In the tail of a crawling toy robot, this piece holds a battery box of about 120 g by the studs on its side; one is needed a year. Take the axis of the frame pin that carries it as x = y = 0, with y up, and z = 0 as a plane 4.2 mm outside the box's side: the box has studs 4.98 mm across and 1.8 mm high at (0, 8) and (0, 16), a 4.7 mm cross axle passes at (8, 0), and a skirt is pinned to the outer face at (-16, 0). Neighbours leave 4.1 mm to each side of z = 0, the box's weight of 1.2 N hangs on the studs when the robot lies on its side, and pulling off the skirt takes 25 N outward at its pin.

The four interfaces lie on an 8 mm grid, along a row and a column, so the piece is a T-shaped beam, 7.8 mm thick and 7.4 mm wide. For a single copy I sinter it from PA12, with stock in the holes, then drill the round ones and broach the cross hole at (8, 0).

The studs decide the detail. The inner face stands 0.3 mm off the box, so only 1.5 mm of each stud enters. A normal pin hole has a recess 0.95 mm deep at its mouth, which would leave 0.55 mm to grip. The two holes of the upright therefore have no recess toward the box, only a lead-in 0.2 mm deep. At 4.85 mm they grip the 4.98 mm studs. Their outer ends keep the usual recess.

The part in FreeCAD (millimetres):

```python
"""Box cradle. T-beam; the two holes of its upright have no recess toward the battery box, and grip its studs over 1.3 mm.

The hole for the frame pin, the brief's x = y = 0, lies at (0, -40) here; the box is on the -z side."""

import FreeCAD as App
import Part
from FreeCAD import Vector

M = 8
THICK, WIDE = 7.8, 7.4  # a beam along its holes, and across them
HOLE, RECESS, RECESS_DEEP = 4.9, 6.2, 0.95
SPRING_BACK = 0.05  # nylon closes by up to this behind a drill
BORE = HOLE - SPRING_BACK  # a drilled hole is drawn at this, its low limit; it is gauged +0.1 / 0
LEDGE = 5.5  # a recess narrows to a flat floor of this size, which leaves the wall that sintered powder needs
POCKET_WIDE, POCKET_RING, POCKET_DEEP = 5.3, 7.3, 1.2  # between two holes; they are shallow
ARM = 1.84
GRIP = 0.07  # a cross hole is this much narrower than the arms of its axle: only friction holds a gear or bush along it
SEAT = THICK / 2 - RECESS_DEEP  # from the middle of a hole to the floor of its recess
SILL_V = -5 * M
U, W = Vector(1, 0, 0), Vector(0, 0, 1)


def turned(*points):
    """A round body from its half section, (radius, z)."""
    corners = [Vector(r, 0, z) for r, z in points]
    return Part.Face(Part.makePolygon(corners + corners[:1])).revolve(Vector(), W, 360)


def both_ways(*points):
    return [*points, *((r, -z) for r, z in reversed(points) if z)]


def mouth():
    """The half section of a recess, from the hole outward: the floor that collar and lips bear on, and a lead-in."""
    return [(BORE / 2, SEAT), (LEDGE / 2, SEAT), (RECESS / 2, M / 2 + 0.2)]


def pin_hole():
    """A round hole with both recesses."""
    return turned(*both_ways(*mouth(), (0, M / 2 + 0.2)))


def stud_hole():
    """A round hole with a recess in the upper face only, in an upper and a lower half."""
    return [
        turned((0, 0), (BORE / 2, 0), *mouth(), (0, M / 2 + 0.2)),
        turned((0, 0), (BORE / 2, 0), (BORE / 2, -THICK / 2 + 0.2), (HOLE / 2 + 0.2, -THICK / 2), (0, -THICK / 2)),
    ]


def pocket():
    """The waisted pocket between two holes that lie along x, in the face at z = THICK / 2."""
    long, deep = M / 2 + 1, POCKET_DEEP + 0.1
    core = Part.makeBox(long, POCKET_WIDE, deep, Vector(-long / 2, -POCKET_WIDE / 2, M / 2 - deep))
    for x in (-M / 2, M / 2):
        core = core.cut(Part.makeCylinder(POCKET_RING / 2, M, Vector(x, 0, 0)))
    return core


def pockets(u, v, turn=0):
    """In both faces, around (u, v), with the line of the holes turned from x."""
    core = pocket().rotated(Vector(), W, turn)
    return [core.rotated(Vector(), U, flip).translated(Vector(u, v, 0)) for flip in (0, 180)]


def cross_hole(reach=M / 2):
    """The sides of its two bars grip the axle, and their flat ends clear its tips."""
    a, b = HOLE - GRIP, ARM - GRIP
    bar = Part.makeBox(a, b, 2 * reach, Vector(-a / 2, -b / 2, -reach))
    return bar.fuse(Part.makeBox(b, a, 2 * reach, Vector(-b / 2, -a / 2, -reach)))


def bars():
    """The sill and its upright, with round ends, to both sides of z = 0."""
    h = WIDE / 2
    left, right, top = -2 * M, M, -3 * M

    def p(x, y):
        return Vector(x, y, -THICK / 2)

    edges = [
        Part.LineSegment(p(left, SILL_V - h), p(right, SILL_V - h)),
        Part.Arc(p(right, SILL_V - h), p(right + h, SILL_V), p(right, SILL_V + h)),
        Part.LineSegment(p(right, SILL_V + h), p(h, SILL_V + h)),
        Part.LineSegment(p(h, SILL_V + h), p(h, top)),
        Part.Arc(p(h, top), p(0, top + h), p(-h, top)),
        Part.LineSegment(p(-h, top), p(-h, SILL_V + h)),
        Part.LineSegment(p(-h, SILL_V + h), p(left, SILL_V + h)),
        Part.Arc(p(left, SILL_V + h), p(left - h, SILL_V), p(left, SILL_V - h)),
    ]
    return Part.Face(Part.Wire([e.toShape() for e in edges])).extrude(W * THICK)


hollows = [pin_hole().translated(Vector(x, SILL_V, 0)) for x in (-2 * M, -M, 0)]
hollows.append(cross_hole().translated(Vector(M, SILL_V, 0)))
for y in (-4 * M, -3 * M):
    hollows += [half.translated(Vector(0, y, 0)) for half in stud_hole()]
for x in (-1.5 * M, -0.5 * M, 0.5 * M):
    hollows += pockets(x, SILL_V)
for y in (-4.5 * M, -3.5 * M):
    hollows += pockets(0, y, 90)

result = bars().cut(hollows)
Part.show(result)
```
